The sheet-metal nose of a drone, an upright wall with a shelf in front, would nod under its sensors and cowl. Two of these parts, each 119 mm from the midline, tie wall and shelf to the frame.

The datum is the frame's front face at mid-height. The frame offers M4 screws from behind at heights of ±22 mm. The wall's front lies 2.3 mm ahead of the datum and takes another M4 screw at 104 mm. The shelf's underside is 9.3 mm below the datum, with M4 screws from above at 44 and 78 mm forward. At the part, the wall starts 9 mm above the datum and the shelf 27 mm ahead of it. Wall and shelf are thus open at the corner, so the part can pass between them, and the upper frame screw goes through the wall. A box on the wall ends 107 mm from the midline. The rotors shake the nose at up to 43 Hz by imbalance, and at up to 87 Hz by the beat of their two blades. 800 are needed a year.

Against nodding, depth in the upright plane counts most, so a plate on edge is the stiffest simple answer. It also needs no bend.

I laser-cut it from 7.94 mm 6061-T6 and tap M4 holes into its edges, which leaves nearly 2 mm of metal on each side of a thread. It is anodised.

One limb stands 22 mm deep against the wall and tapers to 14 mm near the top screw. The other runs under the shelf to 85 mm forward. They meet at the frame, where the moment is greatest, and the bends in their outer edges have 20 mm radii. A step of 2.3 mm in the back edge lets the plate touch frame and wall together. A shake test has to confirm the stiffness, in a sweep to 120 Hz that passes both modes below. The shelf's first mode, estimated at 100 Hz, clears the blades' beat by 15%, but the cowl's, at 70 Hz, does not: the beat meets it at 2100 rpm. Unless the test shows the cowl well damped there, it needs stiffer mounts.

The model, in FreeCAD:

```python
"""Nose gusset. Ties wall and shelf to the frame. X points forward and Z up; the brief's datum lies at X 256, Z 504, and the plate's middle on Y 0.
With two stays between the wall and the lidar on the shelf, the shelf's first mode is estimated at about 100 Hz and the cowl's at 70."""

import math
import FreeCAD as App
import Part
from FreeCAD import Vector

BEAM_Z = 504
BEAM_H = 62
BEAM_FRONT = 256
BEAM_TOP, BEAM_BOTTOM = BEAM_Z + BEAM_H / 2, BEAM_Z - BEAM_H / 2
GUSSET_T = 7.94
GUSSET_W = 22
GUSSET_ROWS = (-22, 22)
GUSSET_TOP = 608
GUSSET_X = (300, 334)
SHEET_T = 2.28
SHELF_Z = 497
PITCH = {3: 0.5, 4: 0.7, 5: 0.8, 6: 1, 8: 1.25, 10: 1.5, 14: 1.5, 16: 2, 33: 2}
DOWN = Vector(0, 0, -1)
X = Vector(1, 0, 0)


def rounded(points, y):
    """Lines through the points, with an arc at each point that has a radius as its third number."""
    spots, corners = [Vector(p[0], y, p[1]) for p in points], []
    for k, p in enumerate(points):
        here = spots[k]
        if len(p) < 3:
            corners.append([here])
            continue
        back = (spots[k - 1] - here).normalize()
        on = (spots[(k + 1) % len(spots)] - here).normalize()
        half = back.getAngle(on) / 2
        run = p[2] / math.tan(half)
        middle = (back + on).normalize() * (p[2] / math.sin(half) - p[2])
        corners.append([here + back * run, here + middle, here + on * run])
    edges = []
    for corner, following in zip(corners, corners[1:] + corners[:1]):
        if len(corner) == 3:
            edges.append(Part.Arc(*corner).toShape())
        edges.append(Part.LineSegment(corner[-1], following[0]).toShape())
    return Part.Wire(edges)


def drill(shape, bores, point=140):
    """Cuts a table of tapped holes. A blind thread's core runs three pitches further, and ends in the drill's point."""
    for at, along, d, depth in bores:
        r = (d - PITCH[d]) / 2
        run = 3 * PITCH[d]
        tip = r / math.tan(math.radians(point / 2))
        thread = Part.makeCylinder(d / 2, depth + 0.5, at - along * 0.5, along)
        core = Part.makeCylinder(r, run, at + along * depth, along)
        end = Part.makeCone(r, 0, tip, at + along * (depth + run), along)
        shape = shape.cut([thread, core, end])
    return shape


BRACKET_X = BEAM_FRONT
SHELF_UNDER = SHELF_Z - SHEET_T
WALL_X = BRACKET_X + SHEET_T
GUSSET_FRONT = BRACKET_X + SHEET_T + GUSSET_W
GUSSET = [
    (BRACKET_X, BEAM_BOTTOM + 2),
    (GUSSET_FRONT + 6, BEAM_BOTTOM + 2, 20),
    (GUSSET_X[1] + 7, SHELF_UNDER - 14, 3),
    (GUSSET_X[1] + 7, SHELF_UNDER),
    (GUSSET_FRONT, SHELF_UNDER, 2),
    (GUSSET_FRONT, BEAM_TOP, 20),
    (WALL_X + 14, GUSSET_TOP + 7, 3),
    (WALL_X, GUSSET_TOP + 7),
    (WALL_X, SHELF_Z + 5),
    (BRACKET_X, SHELF_Z + 5),
]
GUSSET_BORES = [
    *[(Vector(x, 0, BEAM_Z + z), X, 4, 11) for x, z in zip((BRACKET_X, WALL_X), GUSSET_ROWS)],
    (Vector(WALL_X, 0, GUSSET_TOP), X, 4, 9),
    *[(Vector(x, 0, SHELF_UNDER), DOWN, 4, 9) for x in GUSSET_X],
]

gusset = Part.Face(rounded(GUSSET, GUSSET_T / 2)).extrude(Vector(0, -GUSSET_T, 0))
gusset = drill(gusset, GUSSET_BORES)

result = gusset
Part.show(result)
```
